- Supports the free end of a slide's screw and stops the table at that end.
- Origin: screw axis at the base's end face; x inward, y across, z up.
- Bearing 10 x 26 x 8, at x = 16 to 24, fixed on the screw. Its outer ring must be free to slide at least 0.2 mm each way as the base warms.
- A 16 mm hexagon nut on the screw fills x = 4.6 to 16.
- Base ledges at z = −6, y = ±28 to ±55.5; trough floor at z = −22. Threads: M4 at (6, ±39.5) and (15, ±39.5), M5 at (20, ±48); 4 mm dowels at (24, ±39.5), 6 deep in the base.
- Bumpers 12 across land at (±23.5, 7) on the inner face, 1,500 N together.
- Switch bracket on top: M3 at (24, −18), M5 at (9, −28) and (20, −28).
- Table underside at z = 18. Bore within 0.04 of position. 600 a year.

Sliding matters more than clamping here, so the bearing gets a plain 26 H7 bore with no step or circlip. The full bore runs from x = 14 to 30, which leaves the ring 2 mm on one side and 6 on the other.

I mill the block from 6061-T6 and anodise it with the fits masked. Foot faces and bore are cut in one set-up, and the dowel holes are zeroed on the bore. The dowels sit 8 mm deep in the feet; two of them carry the 1,500 N stop load at 60 MPa.

The top lies at z = 14, just above the bumpers' upper edge at 13. Over the bearing a hump rises to 17, for 4 mm of metal above the bore and 1 mm under the table. Outside x = 14 the block is open above the axis, 40 mm wide, so the nut stays in view. Feet 110 mm wide stand clear of the ledges' ends.

The model, in OpenSCAD:

```openscad
// Tail housing.

$fn = 96;
eps = 0.01;

// [thread, size]
PITCH = [[3, 0.5], [4, 0.7], [5, 0.8], [6, 1.0]];
CLEAR = [[3, 3.4], [4, 4.5], [5, 5.5], [6, 6.6]];
CBORE = [[4, 7.5, 4.5], [5, 9.5, 5.5]];  // [thread, diameter, depth]
LEAD_IN = 0.4;
THREAD_DEPTH = [[3, 8], [4, 10], [5, 12], [6, 8]];  // blind threads
SEAT_Z = 20;
AXIS_Z = 26;  // like SEAT_Z, a height above the base's underside
RAIL_Y = 48;
INSIDE_R = 6.5;
HOUSING_L = 30;
BODY_W = 70;
FOOT_W = 110;  // the feet clear the base's shoulders
FOOT_H = 12;
FOOT_Z = SEAT_Z - AXIS_Z;
KEEL_R = 19;
FOOT_M5 = [for (side = [1, -1]) [20, side * RAIL_Y]];
FIXED_M4 = [for (side = [1, -1]) [6, side * 39.5]];
TAIL_M4 = concat(FIXED_M4, [for (p = FIXED_M4) [15, p.y]]);
FOOT_DOWELS = [for (p = FIXED_M4) [24, p.y]];  // under the feet; they set the bore's place on the base
HOUSING_TOP = 17;
TAIL_TOP = 14;
WINDOW_L = 14;
WINDOW_W = 40;
WINDOW_Z = 0;
SWITCH_M3 = [24, -18];  // for a switch bracket
SWITCH_M5 = [for (x = [9, 20]) [x, -28]];
HUMP_M3_X = 26.5;
TAIL_OD = 26;
DOWEL_IN = 8;
DOWEL_CORE = 3.8;
DOWEL_TIGHT = 3.97;

// Depth of the core hole under a blind thread.
function drilled(tapped) = lookup(tapped, THREAD_DEPTH) + 3 * lookup(tapped, PITCH);

// A drilled hole with its point, and a tapped or reamed mouth, down from z = 0.
module blind_hole(d, depth, mouth_d, mouth_depth, point = 140) {
    turned([
        [0, eps],
        [mouth_d / 2, eps],
        [mouth_d / 2, -mouth_depth],
        [d / 2, -mouth_depth],
        [d / 2, -depth],
        [0, -depth - d / 2 / tan(point / 2)]
    ]);
}

module tapped_hole(m) {
    blind_hole(m - lookup(m, PITCH), drilled(m), m, lookup(m, THREAD_DEPTH));
}

module dowel_hole(d, depth) {
    blind_hole(DOWEL_CORE, depth + 2, d, depth);
}

// A counterbored clearance hole through a foot, down from z = 0.
module cbore_hole(m) {
    cbore = [for (c = CBORE) if (c[0] == m) c][0];
    translate([0, 0, -FOOT_H - eps])
        cylinder(d = lookup(m, CLEAR), h = FOOT_H + 2 * eps);
    translate([0, 0, -cbore[2]])
        cylinder(d = cbore[1], h = cbore[2] + eps);
}

// A solid of revolution about z from [radius, z] corners.
module turned(profile) {
    rotate_extrude() polygon(profile);
}

// A [y, z] profile extruded along x.
module along_x(length) {
    rotate([90, 0, 90]) linear_extrude(length) children();
}

// Feet, a keel in the trough, and a hump over the bearing if the top is low.
module housing_blank(top) {
    along_x(HOUSING_L)
        difference() {
            offset(r = -INSIDE_R) offset(delta = INSIDE_R) {
                translate([-FOOT_W / 2, FOOT_Z]) square([FOOT_W, top - FOOT_Z]);
                circle(KEEL_R);
            }
            translate([-FOOT_W / 2, HOUSING_TOP]) square([FOOT_W, KEEL_R]);
        }
}

module housing(top, m4) {
    foot_top = FOOT_Z + FOOT_H;
    shoulder_w = (FOOT_W - BODY_W) / 2;
    difference() {
        housing_blank(top);

        // shoulders
        for (y = [BODY_W / 2, -FOOT_W / 2 - eps])
            translate([-eps, y, foot_top])
                cube([HOUSING_L + 2 * eps, shoulder_w + eps, top]);

        for (p = m4)
            translate([p.x, p.y, foot_top]) cbore_hole(4);
        for (p = FOOT_M5)
            translate([p.x, p.y, foot_top]) cbore_hole(5);

        for (p = FOOT_DOWELS)
            translate([p.x, p.y, FOOT_Z])
                rotate([180, 0, 0]) dowel_hole(DOWEL_TIGHT, DOWEL_IN);
    }
}

// the bore with its lead-in
module bore() {
    rotate([0, 90, 0])
        turned([
            [0, -eps],
            [TAIL_OD / 2, -eps],
            [TAIL_OD / 2, HOUSING_L - LEAD_IN],
            [TAIL_OD / 2 + LEAD_IN + eps, HOUSING_L + eps],
            [0, HOUSING_L + eps]
        ]);
}

module window() {
    translate([-eps, 0, WINDOW_Z])
        along_x(WINDOW_L + eps)
            offset(r = INSIDE_R) offset(delta = -INSIDE_R)
                translate([-WINDOW_W / 2, 0]) square(WINDOW_W);
}

difference() {
    housing(TAIL_TOP, TAIL_M4);
    bore();
    window();

    translate([SWITCH_M3.x, SWITCH_M3.y, TAIL_TOP]) tapped_hole(3);
    for (p = SWITCH_M5)
        translate([p.x, p.y, TAIL_TOP]) tapped_hole(5);

    translate([HUMP_M3_X, 0, 0]) cylinder(d = 3, h = HOUSING_TOP + eps);
}
```
